A camera cradle tilts between two side arms, and one drawing must serve left and right. Origin: the tilt axis, with the cradle level.

Each arm's outer face is held on a shaft end 24 mm across, with four M3 threads on a 17 mm circle and a spigot 10.96 mm in diameter and 2 mm high. Below, a 10 mm square bar, 56 mm ahead of the axis, and a 10 mm square block, 18 mm behind it, meet the arm's inner face, each with an M3 thread in that end. To balance different cameras, both must be set anywhere from 38 to 70 mm below the axis.

On one side a fixed 4 mm steel pin stands 22.5 mm above the axis. It must stop the tilt just past 30° up and 90° down. The tilt motor peaks at 0.7 N m. Each arm carries 1 kg, at up to 3 g. Make 200 a year.

The shaft end meets the arm's outer face, and bar and block its inner one, with only the plate's thickness between them, so it is a flat plate, laser-cut from 2.5 mm 7075 for stiffness at low weight. Only the 11 mm centre hole is reamed. It fits the spigot with 0.04 mm of play, so the two arms turn on one line.

Two upright slots, 3.4 mm wide with 32 mm of travel, let bar and block move through the whole balance range. A window between them saves weight and leaves strips 6 to 10 mm wide beside the slots.

The stop is an arc slot on the 22.5 mm radius, 4.6 mm wide. Its ends meet the pin about 1.3° beyond the working range. At full motor torque the pin pushes with 0.7 / 0.0225 = 31 N, or 3 MPa on the edge. The round hub, 29 mm in radius, leaves 4.2 mm of metal outside this slot. Both arms have it, though only one meets a pin, so there is one piece to stock.

The model, in build123d:

```python
"""Cradle arm. Drawn flat: from the tilt axis, x runs to the rear and y up. Bar and block slide in its upright slots to balance the camera; the arc slot's ends stop the tilt."""

import math
from build123d import *

PLATE_T = 2.5
M3_CLEAR = 3.4
TILT_RANGE = (-30, 90)
ARM_HUB_R = 29
BAR_Y = (-56, 18)
BALANCE = (-70, -38)  # the bar's travel in the arms suits cameras centred 38 to 74 over their base
OUTPUT_PCD = 17
SPIGOT_D = 11
IDLER_PCD = 45
STOP_PIN_D = 4


def polar(r, angle, centre=(0, 0)):
    return centre[0] + r * math.cos(math.radians(angle)), centre[1] + r * math.sin(math.radians(angle))


def circle_of(d, count=4, start=45):
    return [polar(d / 2, start + 360 * k / count) for k in range(count)]


def rounded(points, radius):
    """A polygon with round corners."""
    ahead = sum(a[0] * b[1] - a[1] * b[0] for a, b in zip(points, [*points[1:], points[0]])) > 0
    with BuildSketch() as shape:
        Polygon(*(points if ahead else points[::-1]), align=None)
        fillet(shape.vertices(), radius)
    return shape.sketch


def discs(points, d):
    with BuildSketch() as shape:
        with Locations(*points):
            Circle(d / 2)
    return shape.sketch


def arc_slot(radius, start, end, width, centre=(0, 0)):
    with BuildSketch() as shape:
        SlotArc(Edge.make_three_point_arc(*(polar(radius, a, centre) for a in (start, (start + end) / 2, end))), width)
    return shape.sketch


low, front, rear = BALANCE[0] - 6, BAR_Y[0] - 8, ARM_HUB_R + 2
with BuildPart() as arm:
    with BuildSketch() as face:
        Circle(ARM_HUB_R)
        add(rounded([(front, low), (BAR_Y[1] + 8, low), (rear, -30), (rear, -4), (-18, 10), (front, BALANCE[1] + 8)], 6))
        fillet(face.vertices().filter_by(lambda v: abs(math.hypot(v.X, v.Y) - ARM_HUB_R) < 0.01 and abs(v.Y) > 0.01), 2)
        Circle(SPIGOT_D / 2, mode=Mode.SUBTRACT)
        add(discs(circle_of(OUTPUT_PCD), M3_CLEAR), mode=Mode.SUBTRACT)
        add(arc_slot(IDLER_PCD / 2, 90 - TILT_RANGE[1] - 0.5, 90 - TILT_RANGE[0] + 0.5, STOP_PIN_D + 0.6), mode=Mode.SUBTRACT)
        with Locations(*((y, sum(BALANCE) / 2) for y in BAR_Y)):
            SlotCenterToCenter(BALANCE[1] - BALANCE[0], M3_CLEAR, rotation=90, mode=Mode.SUBTRACT)
        add(rounded([(-46, low + 8), (8, low + 8), (8, -32), (-46, -32)], 6), mode=Mode.SUBTRACT)
    extrude(amount=PLATE_T)

result = arm.part
```
